Under the moving deck of a small lift, four of these land on fixed posts if the lift ever sinks below its normal range, for instance with its actuator removed.

- The posts end in flat tops, 20 × 40 mm, 150 mm above the lift's base.
- With the actuator fully shut, the deck's underside is 205 mm above the base. There must be no contact there, but the deck must be caught within the next 10 mm.
- The deck is a 20 mm plate. Over each post it has two holes for M6 screws, 20 mm apart lengthwise, put in from above with their heads sunk 7 mm.
- Other lift parts come within 25 mm of the stop's middle, lengthwise.
- Load: 55 kg in all; one stop may take it alone.
- Humid air. 40 a year.

Height is the only size that matters much here. Between post and deck there are 205 − 150 = 55 mm when the actuator is shut. A 50 mm stop leaves 5 mm free and catches the deck 5 mm lower.

The load is small: 540 N on 20 × 40 mm is 0.7 MPa. So the cheapest form will do, a piece sawn from 20 × 40 aluminium flat bar. That section covers the post's top exactly and keeps 5 mm from the nearest lift part.

One end gets two M6 threads, 14 mm deep and 20 mm apart. An M6 × 25 screw through the deck's remaining 13 mm reaches 12 mm into them. The other end stays plain and lands flat on the post.

The model, in OpenSCAD:

```openscad
// Deck stop, drawn upside down: the threaded end, which meets the deck, is at z = 0.

$fn = 96;

REST_W = 20;
REST_L = 40;
REST_STOP = 50;
PITCH = 1;      // M6
TAP_DRILL = 5;  // M6
REST_FEET = [[0, -10], [0, 10]];
eps = 0.01;

// Tapped hole going up from z = 0, with a drill point at its end
module tapped(m, thread) {
    r = TAP_DRILL / 2;
    depth = thread + 3 * PITCH;
    rotate_extrude()
        polygon([
            [0, -eps],
            [m / 2, -eps],
            [m / 2, thread],
            [r, thread],
            [r, depth],
            [0, depth + 0.6 * r]
        ]);
}

module rest_holes() {
    for (p = REST_FEET)
        translate(p) tapped(6, 14);
}

difference() {
    translate([-REST_W / 2, -REST_L / 2, 0])
        cube([REST_W, REST_L, REST_STOP]);
    rest_holes();
}
```
